- Keeps the crossed rollers between a gripper jaw and its housing wall spaced and captive, also while they are handled before assembly.
- Datum: the cage's centre, X along the travel, mm.
- Gap between jaw and wall: 1 wide.
- Rollers: 2.5 diameter, 2.4 long, in two rows at ±5 from the centre line. Each is tilted 45°, crosswise to the one before. As many per row as will fit.
- The jaw moves 10 and the cage follows by 5. Stops on the jaw leave the cage 47.5 in length.
- Free height in the channel: 9.4 above and 9.8 below the centre line. A 1 mm chamfer at 45° in the channel's upper corner spans the gap and leaves only 8.4 above at the wall.
- No working load; lithium grease; 5 to 90 °C.
- Two per gripper make 3,000 a year.

With 26 small nests in each and 3,000 cages a year, moulding beats cutting them singly. Acetal is springy enough for snap lips and stands the grease.

The cage is 0.8 mm thick, which leaves 0.1 mm on each side in the gap. At 46 mm long it has 0.75 mm to spare at each stop. Thirteen rollers per row at a pitch of 3.4 mm leave webs of 0.8 mm. A fourteenth would leave end walls of under 0.4 mm even at the full 47.5 mm.

Each nest is a window notched above and below for the roller's corners, so one shape takes either tilt. Lips on both faces catch the roller by 0.08 mm at each edge. They hold it during assembly, and they are small enough to spring off the mould's cores while warm.

The model, in CadQuery:

```python
"""Outer cage. Holds both rows of rollers at one wall captive. Drawn lying flat: Y is up in the gripper, and Z runs across the gap."""

import math
import cadquery as cq

ROW = 5
OUTER_D = 2.5
ROLLER_SHORT = 0.1
OUTER_COUNT, OUTER_PITCH = 13, 3.4  # rollers in each outer row
CAGE_T, CAGE_R = 0.8, 0.5
OUTER_CAGE_L, OUTER_CAGE_H = 46, 16
NEST_PLAY, NEST_LIP = 0.04, 0.08  # each roller snaps into its nest between two pairs of lips


def vee(d):
    """From a roller's centre to the root of its 90 degree raceway."""
    return d / math.sqrt(2)


def roller_nests(places, d):
    """A cage's nests: a window whose upper and lower edges are notched for the roller's two corners."""
    length = d / 2 + NEST_PLAY
    window = (
        cq.Workplane("YZ")
        .rect(2 * (vee(d - ROLLER_SHORT / 2) - NEST_LIP), CAGE_T)
        .extrude(length, both=True)
    )
    notches = cq.Workplane("YZ").polygon(4, 2 * vee(d + NEST_PLAY)).extrude(length, both=True)
    nest = window.union(notches).val()
    return places.eachpoint(lambda loc: nest.moved(loc))


cage = (
    cq.Workplane("XY")
    .box(OUTER_CAGE_L, OUTER_CAGE_H, CAGE_T)
    .edges("|Z")
    .fillet(CAGE_R)
)
places = cq.Workplane("XY").rarray(OUTER_PITCH, 2 * ROW, OUTER_COUNT, 2)

result = cage.cut(roller_nests(places, OUTER_D))
```
